- Brings high voltage, at under 200 microamperes, across a bolted joint to a sliding steel needle.
- Datum: the joint face. The needle is 3 mm thick, with its axis 19 mm beyond the face and square to the pin. It slides 2.4 mm at each trigger pull.
- Guide: a 2.1 mm bore from 12.9 mm before the face right up to the needle's way.
- Before the guide: a 4 mm bore with a spring 3.6 mm outside. The spring's far end rests 24.4 mm before the face, and it gives 2.6 N at 9 mm long.
- The needle is withdrawn for service. The contact may then follow by no more than 0.4 mm, or the returning needle jams on it.
- Greased, closed bores.

A single brass piece does it: brass conducts, turns easily and slides well on steel. The shank is 2 mm, for 0.1 mm of play in the guide, and ends in a full 1 mm radius dome that lets the needle slide past and ride up again after service.

The needle's surface is 19 - 1.5 = 17.5 mm beyond the face, so the dome ends there. At the other end the spring at its 9 mm length puts the pin's back 15.4 mm before the face. That makes the pin 32.9 mm long.

The head is 3.8 mm, which fills the 4 mm bore and gives the spring a full seat. Its front shoulder stands 0.3 mm from the guide's end. With the needle out, the head stops there, so the dome moves in by only 0.3 mm.

It is turned from 4 mm rod, so most of the cutting is on the shank.

The part in build123d (millimetres):

```python
"""Contact pin."""

import math
from collections import namedtuple
from build123d import *

MANIFOLD_Z = 137
MANIFOLD_H = 91
TOE_IN, GUN_X, GUN_Y = 8, 43, -93
GUN_W = 38
GUN_H = 41
CONTACT_Z = 16
NEEDLE_D = 3
ADAPTER_Z = MANIFOLD_Z + MANIFOLD_H
LINK_D = 4
CONTACT_L = 9
CONTACT_PLUG_D = 3.8
CONTACT_SLEEVE_IN = (9, 13)
PIN_D = 2
PIN_FLOAT = 0.3
Spring = namedtuple("Spring", "wire outer coils free fitted")
CONTACT_SPRING = Spring(0.4, 3.6, 8, 12, CONTACT_L)
PLAY = 0.1
Turned = namedtuple("Turned", "outer inner", defaults=[()])  # points (diameter, z) or (diameter, z, chamfer), z rising


def sin(angle):
    return math.sin(math.radians(angle))


def cos(angle):
    return math.cos(math.radians(angle))


def chamfered(piece):
    """Outer and inner line of a turned piece with their chamfers."""
    inner = list(piece.inner) or [(0, piece.outer[0][1]), (0, piece.outer[-1][1])]
    loop, lines = [*piece.outer, *inner[::-1]], ([], [])
    for k, corner in enumerate(loop):
        here, size = Vector(corner[0] / 2, corner[1]), corner[2] if len(corner) > 2 else 0
        sides = [Vector(p[0] / 2, p[1]) for p in (loop[k - 1], loop[(k + 1) % len(loop)])]
        for p in [here + (side - here).normalized() * size for side in sides] if size else [here]:
            lines[k >= len(piece.outer)].append((round(2 * p.X, 4), round(p.Y, 4)))
    return lines[0], lines[1][::-1]


def half_section(piece, plane=Plane.XY):
    outer, inner = chamfered(piece)
    corners = list(dict.fromkeys((d / 2, z) for d, z in outer + inner[::-1]))
    with BuildSketch(Plane(plane.origin, plane.x_dir, -plane.y_dir)) as section:
        Polygon(*corners, align=None)
    return section.sketch


def turn(piece, plane=Plane.XY, mode=Mode.ADD):
    revolve(half_section(piece, plane), Axis(plane.origin, plane.z_dir), mode=mode)


def gun_plane(side):
    """side 1 is the gun at +x. Both guns are alike: the other one lies on its back."""
    return Plane((side * GUN_X, GUN_Y, ADAPTER_Z + GUN_H / 2), (side * cos(TOE_IN), -sin(TOE_IN), 0), (side * sin(TOE_IN), cos(TOE_IN), 0))


def on_flank(side, y, z):
    """A place on a gun's port face, in the adapter's coordinates."""
    return gun_plane(side).from_local_coords((-GUN_W / 2, y, z)) - Vector(0, 0, ADAPTER_Z)


def to_middle(z):
    """Depth from a flank's port at z to the adapter's middle."""
    return on_flank(1, 0, z).X / cos(TOE_IN)


SPRING_ON_LINK = (LINK_D + CONTACT_SPRING.outer * sin(TOE_IN)) / 2 / cos(TOE_IN)
CONTACT_SLEEVE_ENDS = (PLAY - CONTACT_SLEEVE_IN[1], CONTACT_SLEEVE_IN[0])
PIN_BACK, PIN_NECK, PIN_TIP = SPRING_ON_LINK + CONTACT_L - to_middle(CONTACT_Z), CONTACT_SLEEVE_ENDS[0] - PIN_FLOAT, (GUN_W - NEEDLE_D) / 2
CONTACT_PIN = Turned([(CONTACT_PLUG_D, PIN_BACK), (CONTACT_PLUG_D, PIN_NECK), (PIN_D, PIN_NECK), (PIN_D, PIN_TIP - PIN_D / 2)])
shank = CONTACT_PIN

d, z = shank.outer[-1]
with BuildPart() as piece:
    turn(shank)
    with Locations((0, 0, z)):
        Sphere(d / 2)

result = piece.part
```
